- Hangs a touch display and its housing from a crossbeam on a robot. 50 a year.
- Datum: middle of the beam's underside. The beam is level and 50 mm deep; four M5 screws come down through it, 140 x 28 mm apart.
- The display's back leans 16.5° from upright. The centre of its VESA 75 holes (M4) lies 64 mm forward of the datum and 83 mm below.
- Round that centre a block of sockets, 88 x 30 mm, stands 15 mm proud of the back.
- Front and rear housing are screwed together through the bracket with M4, at (±146, 30) and (±127, −58) from the VESA centre along the slope. Inside, the housing is 339 mm wide at the upper pair and 286 mm at the lower.
- People press anywhere on the screen, which is 136 mm high, with up to 100 N.

One sheet with one bend can do all of it: a level flange under the beam, and a face that leans with the screen. It then sets the angle by itself, and display and housing share one reference.

Pressing the screen's lower edge levers on the front row of beam screws, 161 mm away along the slope: 16.1 N m. The neck is 180 mm wide and 3 mm thick. Less two 6.4 mm holes its section modulus is 251 mm³, so the stress is 64 MPa, well below the yield of 5052-H32. I bend it at 4 mm radius, which this alloy takes without cracking.

Below the neck the face widens to 308 mm for the upper housing screws and narrows again towards the lower ones, like the housing. A window of 96 x 36 mm lets the sockets through, so the display lies flat.

Clinch nuts in the flange take the M5 screws, because nobody can hold a loose nut inside the head.

CAD program (build123d, mm):

```python
"""Display bracket.

Two leaning rails carry the beam. The origin lies on their front face, 59.3 mm forward of the middle of the beam's underside
and 0.5 mm below it. Y points to the rear, Z up.
"""

import math
from build123d import *

SIDES = (-1, 1)
CLEAR = {3: 3.4, 4: 4.5, 5: 5.5, 6: 6.6, 8: 9}  # clearance holes
LEAN = 16.5
SIN, COS, TAN = (f(math.radians(LEAN)) for f in (math.sin, math.cos, math.tan))
RAIL_FLOOR_Y = -154  # where the rails' front face would meet the floor
RAIL_DEPTH = 110
BEAM_W = 50
BEAM_H = 12
BEAM_Z = 1079
HEAD_TOP = 1078.5
HEAD_SPLIT = 22
SCREEN_S = -80
VESA = 75
BRACKET_T, BRACKET_R, BRACKET_NECK, BRACKET_WINDOW = 3, 4, 180, (96, 36)
BRACKET_FRONT = HEAD_SPLIT - BRACKET_T
HEAD_SCREWS = [(side * x, s) for x, s in ((146, -50), (127, -138)) for side in SIDES]
HANGER_SCREWS = (140, 28)


def front(z, depth=0):
    """The y of a rail at height z, so deep behind its front face."""
    return RAIL_FLOOR_Y + z * TAN + depth / COS


def grid(pitch, centre=(0, 0)):
    """The four corners of a hole pattern."""
    return [(centre[0] + i * pitch[0] / 2, centre[1] + j * pitch[1] / 2) for i in SIDES for j in SIDES]


BEAM_Y = front(BEAM_Z + BEAM_H / 2, RAIL_DEPTH / 2)
HEAD_Y = front(HEAD_TOP)
HEAD_BEAM_Y = BEAM_Y - HEAD_Y
FACE = Plane((0, 0, 0), (1, 0, 0), (0, -COS, SIN))  # the rails' front face at the head: across, up the slope


def outline(*corners):
    """A sketch through corners (x, y) or (x, y, radius)."""
    ends = []
    for k, corner in enumerate(corners):
        here, radius = Vector(*corner[:2]), corner[2] if len(corner) > 2 else 0
        back, on = ((Vector(*corners[j][:2]) - here).normalized() for j in (k - 1, (k + 1) % len(corners)))
        half = math.radians(back.get_angle(on)) / 2
        reach = radius / math.tan(half)
        ends.append((here + back * reach, here + (back + on).normalized() * (radius / math.sin(half) - radius), here + on * reach)
                    if radius else (here,))
    with BuildSketch() as sketch:
        with BuildLine():
            for before, corner in zip(ends[-1:] + ends, ends):
                Line(before[-1], corner[0])
                if len(corner) > 1:
                    ThreePointArc(*corner)
        make_face()
    return sketch.sketch


def shifted(corners, by, closed=True):
    """The corners of a line that runs so far to the left of the given one; rounded corners keep their centres."""
    points, out = [Vector(*c[:2]) for c in corners], []
    for k, corner in enumerate(corners):
        ways = [(points[j % len(points)] - points[j - 1]).normalized() for j in (k, k + 1) if closed or 0 < j < len(points)]
        a, b = (Vector(-way.Y, way.X) for way in (ways[0], ways[-1]))
        moved = points[k] + (a + b) * (by / (1 + a.dot(b)))
        turn = math.copysign(1, ways[0].cross(ways[-1]).Z)
        out.append((moved.X, moved.Y, corner[2] - turn * by if len(corner) > 2 and corner[2] else 0))
    return out


def bent(points, thickness, radius):
    """The section of a bent sheet: it lies to the left of the points, with this radius inside every bend."""
    middle = [(x, y, radius + thickness / 2 if 0 < k < len(points) - 1 else 0)
              for k, (x, y, _) in enumerate(shifted(points, thickness / 2, closed=False))]
    return outline(*shifted(middle, -thickness / 2, closed=False), *shifted(middle, thickness / 2, closed=False)[::-1])


top, low = BEAM_Z - HEAD_TOP, HEAD_SCREWS[-1][1] - 14
(wide, high), (narrow, deep) = HEAD_SCREWS[1], HEAD_SCREWS[3]
knee = FACE.from_local_coords((0, -20, -BRACKET_FRONT))
with BuildPart() as part:
    with BuildSketch(Plane.YZ):
        add(bent([(HEAD_BEAM_Y + BEAM_W / 2, top), (top * TAN + BRACKET_FRONT / COS, top), (knee.Y, knee.Z)], BRACKET_T, BRACKET_R))
    extrude(amount=BRACKET_NECK / 2, both=True)
    with BuildSketch(FACE.offset(-HEAD_SPLIT)):
        right = [(narrow + 6, low + 6, 5), (wide + 10, high + 10, 8), (BRACKET_NECK / 2, high + 10, 8), (BRACKET_NECK / 2, -20, 0)]
        add(outline(*right, *[(-x, s, r) for x, s, r in right[::-1]]))
        with Locations((0, SCREEN_S)):
            RectangleRounded(*BRACKET_WINDOW, 5, mode=Mode.SUBTRACT)
        with Locations(*HEAD_SCREWS, *grid((VESA, VESA), (0, SCREEN_S))):  # VESA 75
            Circle(CLEAR[4] / 2, mode=Mode.SUBTRACT)
    extrude(amount=BRACKET_T, dir=FACE.z_dir)
    with Locations(*[(x, y, top) for x, y in grid(HANGER_SCREWS, (0, HEAD_BEAM_Y))]):
        Cylinder(6.4 / 2, 3 * BRACKET_T, mode=Mode.SUBTRACT)  # M5 clinch nuts

result = part.part
```
